- Small shield on the lower face of a splash cover. It keeps slurry spray out of a gap where a sensor holder meets the cover's side.
- Datum: midway between two M3 threads in the cover's flat face, 15 mm apart and 6.5 deep, in a line parallel to the side edge. The edge is 19 mm outward.
- Gap: from 12.5 mm in front of the datum to 4.5 behind. Shield at least 6 mm beyond the edge.
- The holder lies 0.3 mm behind the plane of the flat face; don't touch it.
- An M6 screw head, 10 mm across, is centred 7.7 mm outward and 17.7 in front.
- Nothing may stand more than 6 mm off the face.
- Comes off for cleaning with a hand key.
- Sees spray and wiping only; pH 10 to 11, up to 60 °C.
- Yearly need: 200.

Only spray and wiping load this piece, so a flat plate will do: 31.5 x 23 mm, 24.5 mm wide at the outer end, laser cut from 3 mm 5052-H32 sheet, then drilled and countersunk. It reaches 6.5 mm past the cover's edge.

The M6 head limits the front edge. At 11.5 mm from the datum the plate clears the head by about 1.2 mm, but an edge that ran straight on from there would leave the last 1 mm of the gap open. So from 16 mm outward of the datum to the outer end, the front edge steps out to 13 mm, which covers the gap with 0.5 mm to spare. This step clears the head by about 4.9 mm, and the laser cuts it in the same pass.

Two 90° countersinks centre the plate and bring the screw heads flush, so slurry has less to cling to. They go 1.65 mm deep, which leaves 1.35 mm of straight hole under each head. The metal beside each countersink is only 0.65 mm wide at the surface, so the jig must place the holes well. Corners are rounded, 3 mm at the inner end and 1 mm at the outer end and the step. Hard anodising under PTFE protects it from the slurry.

The part in CadQuery (millimetres):

```python
"""Tab, drawn upside down: the countersunk top faces down in service.

The origin is the brief's datum, on the face that lies on the cover; -X points outward and -Y to the front.
"""

import cadquery as cq

TIP_R = 1
TAB_L = 31.5
TAB_W = 23
TAB_T = 3
TAB_R = 3
STEP_L, STEP_Y = 9.5, 13  # beyond the M6 head the front edge steps out, to cover the gap
TAB_HEEL, SCREW_PITCH, SCREW_HOLE_D = 6, 15, 3.4
SCREW_YS = [-SCREW_PITCH / 2, SCREW_PITCH / 2]
SINK_D = 6.7

tab = (
    cq.Workplane("XY", origin=(TAB_HEEL - TAB_L, 0, 0))
    .box(TAB_L, TAB_W, TAB_T, centered=(False, True, False))
    .union(
        cq.Workplane("XY", origin=(TAB_HEEL - TAB_L, -STEP_Y, 0))
        .box(STEP_L, TAB_W, TAB_T, centered=(False, False, False))
    )
    .edges("|Z and >X")
    .fillet(TAB_R)
    .edges("|Z and (<X or <Y)")
    .fillet(TIP_R)
    .faces(">Z")
    .workplane(origin=(0, 0, TAB_T))
    .pushPoints([(0, y) for y in SCREW_YS])
    .cskHole(SCREW_HOLE_D, SINK_D, 90)
)

result = tab
```
